Under the heater of a 3D printer's bed lies a block of rigid foam, 23 mm thick. The foam needs a continuous surface to be glued to, and the plastic levelling parts below need a screen against the heat that leaks through.

Measured from the bed's centre:
- Below is a metal base plate, 230 mm square, with four openings. The largest are 76 × 83 mm and 60 × 85 mm.
- Above are the foam and four corner holders.
- M3 screws pass through at x = ±95 and ±109, y = ±98.
- A 2 kg part may press on the foam over one opening.
- The bed hangs on long arms: keep this part under 0.2 kg.
- Surroundings at 70 °C, the heater above the foam at 100 °C.

We need 20 a year.

Thin aluminium sheet does both jobs. Its bare surface radiates little heat downward, and it spreads warm spots. Laser cutting from flat sheet needs no tooling.

The shield covers the whole 230 mm square, so that the foam is supported to its edges and all four openings are closed. At 1 mm thick it weighs 52.9 cm³ × 2.68 = 142 g.

The largest opening decides whether 1 mm is enough. Taken as a strip 83 mm wide on a 76 mm span, with 20 N in the middle, the sheet sees 20 × 76 / 4 / (83 × 1² / 6) = 27.5 MPa. 5052-H32 yields near 190 MPa, and the foam spreads the load further.

Eight 3.4 mm holes let the holders' M3 screws pass, so the sheet is clamped between holders and base plate and needs no fastening of its own. The corners have a 2 mm radius.

The model, in build123d:

```python
"""Heat shield."""

from build123d import *

X = Vector(1, 0, 0)
Z = Vector(0, 0, 1)
SIDES = (-1, 1)
CORNERS = [(sx, sy) for sy in SIDES for sx in SIDES]
CUT = Mode.SUBTRACT
CLEAR = {3: 3.4, 4: 4.5, 5: 5.5, 8: 8.4}  # clearance holes
BED = 230
SHIELD_T = 1
BED_HOLDER_X = 102
BED_HOLDER_SCREWS = [(s * 7, 17) for s in SIDES]


def seat(point, out, across=None):
    """A place whose z points along out."""
    return Plane(origin=point, z_dir=out, x_dir=across).location


def both(size):
    return -size, size


def block(x, y, z, r=0, along=Z, mode=Mode.ADD):
    """A rectangle between limits, its corners rounded, extruded along an axis."""
    plane, u, v, w = (Plane.XY, x, y, z) if along == Z else (Plane.YZ, y, z, x) if along == X else (Plane.ZX, z, x, y)
    with BuildSketch(plane.offset(min(w))) as outline:
        with Locations((sum(u) / 2, sum(v) / 2)):
            Rectangle(abs(u[1] - u[0]), abs(v[1] - v[0]))
        if r:
            fillet(outline.vertices(), r)
    extrude(outline.sketch, abs(w[1] - w[0]), dir=along, mode=mode)


def boss(point, way, d, length, mode=Mode.ADD):
    with Locations(seat(point, way)):
        Cylinder(d / 2, length, align=(Align.CENTER, Align.CENTER, Align.MIN), mode=mode)


def bore(point, way, d, depth, lead_in=0):
    """A hole from point along way, with a chamfer at its mouth."""
    boss(point, way, d, depth, CUT)
    if lead_in:
        with Locations(seat(point, way)):
            Cone(d / 2 + lead_in, d / 2, lead_in, align=(Align.CENTER, Align.CENTER, Align.MIN), mode=CUT)


BED_HOLDER_HOLES = [(sx * BED_HOLDER_X + u, sy * (BED / 2 - v)) for sx, sy in CORNERS for u, v in BED_HOLDER_SCREWS]
thickness = SHIELD_T
holes = [(x, y, CLEAR[3]) for x, y in BED_HOLDER_HOLES]
windows = ()

with BuildPart() as sheet:
    block(both(BED / 2), both(BED / 2), (0, thickness), 2)
    for x, y in windows:
        block(x, y, (0, thickness), 8, mode=CUT)
    for x, y, d in holes:
        bore((x, y, 0), Z, d, thickness)

result = sheet.part
```
